A four-wheel robot car turns by driving its two sides at different speeds, so its tyres scrub sideways at every turn. Design the tyre.

- Outside diameter 65 mm, which sets the car's height and speed. Width up to 30 mm, but within a radius of 25 mm no further than 13 mm from the middle, where screw heads pass.
- Rim, measured from its middle: seat 48.6 mm across; a flange at each side, 52 mm across, from 11.0 to 12.3 mm; a low ridge, 50.4 mm across, from 7.6 to 8.8 mm.
- It must stay on by itself, with no glue, and be fitted by hand.
- Load 3.7 N, at times 7.4 N; drive force up to 2.4 N; side scrub up to 5.2 N.
- Smooth indoor floors and carpet.
- 80,000 a year.

Natural rubber grips smooth floors and stretches over the flanges, so it can hold itself. The tyre is moulded 1.2 mm smaller than the rim: 1.2 / 47.4 = 2.5% of stretch keeps it tight. Each bead is 2.2 mm thick and fills the space between ridge and flange. A rebate takes the flange, and the 26 mm wide tyre stands 0.7 mm past it at each side.

A load of a few newtons needs no solid tyre. It is hollow and open toward the rim, with 1.8 mm of wall under the tread, which saves rubber and lets it give a little. The hollow is moulded round a loose core, and the tyre is stretched off it.

The crown is round across the width, so the middle carries most of the load and the shoulders scrub less in a turn. Twenty-five blocks a row, 0.5 mm high, stand in four rows; the two middle rows slant at 28 degrees into a V.

The model, in CadQuery:

```python
"""Tyre."""

import math
import cadquery as cq

WHEEL_D, WHEEL_W = 65, 26
RIM_D = 52
RIM_W = 24.6
RIM_SEAT_D, FLANGE_T = 48.6, 1.3
TYRE_WALL, TYRE_ROOM_R, BEAD_T = 1.8, 3.5, 2.2
TYRE_STRETCH = 1.2  # beads and rebates are moulded this much smaller than the rim
TYRE_BORE = RIM_SEAT_D - TYRE_STRETCH
SHOULDER_R, BEAD_BEVEL = 2.2, 1
TREAD_BLOCKS, TREAD_DEPTH, TREAD_GROOVE = 25, 0.5, 2.2
MIDDLE_ROW, SHOULDER_ROW, TREAD_SLANT = (0.7, 6.2), (7.6, 12), 28


def slope(degrees):
    return math.tan(math.radians(degrees))


def tyre_section(sunk, side=WHEEL_W / 2, shoulder=SHOULDER_R):
    """A cross-section from the rim's seat outward, with a round crown that is sunk by so much under the tread."""
    crown = WHEEL_D / 2 - sunk
    # centre of the shoulder's arc, and the point where it runs into the crown
    x, z = math.sqrt((crown - shoulder) ** 2 - (side - shoulder) ** 2), side - shoulder
    crown_x, crown_z = x * crown / (crown - shoulder), z * crown / (crown - shoulder)
    return (
        cq.Workplane("XZ")
        .moveTo(TYRE_BORE / 2, -side)
        .lineTo(x, -side)
        .tangentArcPoint((crown_x, -crown_z), relative=False)
        .threePointArc((crown, 0), (crown_x, crown_z))
        .tangentArcPoint((x, side), relative=False)
        .lineTo(TYRE_BORE / 2, side)
        .close()
    )


side, flange, foot = WHEEL_W / 2, (RIM_D - TYRE_STRETCH) / 2, TYRE_BORE / 2
bead, block = RIM_W / 2 - FLANGE_T, math.pi * WHEEL_D / TREAD_BLOCKS - TREAD_GROOVE
full, carcass = [tyre_section(sunk).revolve(360, (0, 0, 0), (0, 1, 0)) for sunk in (0, TREAD_DEPTH)]
# hollow, open toward the rim between two beads
room = tyre_section(TREAD_DEPTH + TYRE_WALL, bead - BEAD_T, TYRE_ROOM_R).revolve(360, (0, 0, 0), (0, 1, 0))

# one pitch of tread: two slanted blocks and two shoulder blocks
near, far = MIDDLE_ROW
lean = (far - near) / 2 * slope(TREAD_SLANT)
blocks = (
    cq.Workplane("YZ", origin=(RIM_D / 2 + BEAD_BEVEL, 0, 0))
    .polyline([(-block / 2 - lean, near), (block / 2 - lean, near), (block / 2 + lean, far), (-block / 2 + lean, far)])
    .close()
    .moveTo(lean, sum(SHOULDER_ROW) / 2)
    .rect(block, SHOULDER_ROW[1] - SHOULDER_ROW[0])
    .extrude((WHEEL_D - RIM_D) / 2)
    .mirror("XY", union=True)
    .intersect(full)
)
tread = (
    cq.Workplane("XY")
    .polarArray(0, 0, 360, TREAD_BLOCKS)
    .eachpoint(lambda loc: blocks.val().moved(loc))
)

# rebates for the rim's flanges
rebates = (
    cq.Workplane("XZ")
    .polyline([(foot, bead), (flange, bead), (flange, RIM_W / 2), (RIM_D / 2 + BEAD_BEVEL, side), (foot, side)])
    .close()
    .revolve(360, (0, 0, 0), (0, 1, 0))
    .mirror("XY", union=True)
)

result = carcass.union(tread).cut(room).cut(rebates)
```
